This is the axle of a small iron wheel, 12.7 mm wide and bored 5.2 mm, in the foot of a cast-iron sewing stand. At the pin the fork is 29.5 mm across, with a 14.5 mm slot between two 7.5 mm cheeks. Both cheeks are drilled 5.2 mm, and the outer hole has a 90° countersink, 8 mm across at 0.3 mm below the surface. The pin goes in once, from outside, and must then stay for good without pinching the wheel or standing out beyond the outer cheek. It carries up to 640 N across its middle, in a dry room. Four go into each stand, 80,000 a year.

A pin fitted once and never removed can be a rivet: no thread, no nut, nothing to shake loose. It is cold-headed from soft C10C steel, so that its tail can be spread, and blackened.

The 8 mm countersunk head lies 0.3 mm below the outer cheek. The tail is hollow, 3.4 mm inside, with a 0.8 mm wall that flares to 7 mm over the inner cheek. So thin a wall spreads under little force, and the shank isn't swollen in the wheel's bore.

The hollow ends about 3 mm inside the cheek, so the 5 mm shank is solid where it bends. With 640 N spread over the wheel's width, the bending moment between the cheeks is about 1.3 N·m, or some 105 MPa.

The part in CadQuery (millimetres):

```python
"""Caster pin. Countersunk outside; the thin tail is spread over the inner cheek, which takes too little force to swell the shank."""

import cadquery as cq

FORK_W = 30
PIN_D = 5
PIN_HEAD = 8
PIN_BORE = 3.4
PIN_FLARE = 7


def turned(profile):
    """A solid of revolution about z, from corners (radius, z)."""
    return cq.Workplane("XZ").polyline(profile).close().revolve(360, (0, 0), (0, 1))


PIN_L = FORK_W - 1
PIN_NECK = (PIN_L - PIN_HEAD + PIN_D) / 2
PIN_BODY = [(PIN_BORE / 2, 2 - PIN_L / 2), (0, 3 - PIN_L / 2), (0, PIN_L / 2), (PIN_HEAD / 2, PIN_L / 2), (PIN_D / 2, PIN_NECK)]

cheek, spread, wall = 0.2 - FORK_W / 2, (PIN_FLARE - PIN_D) / 2, (PIN_D - PIN_BORE) / 2

result = turned([*PIN_BODY, (PIN_D / 2, cheek), (PIN_FLARE / 2, cheek - spread), (PIN_FLARE / 2 - wall / 2, cheek - spread - wall / 2), (PIN_BORE / 2, cheek - wall / 2)])
```
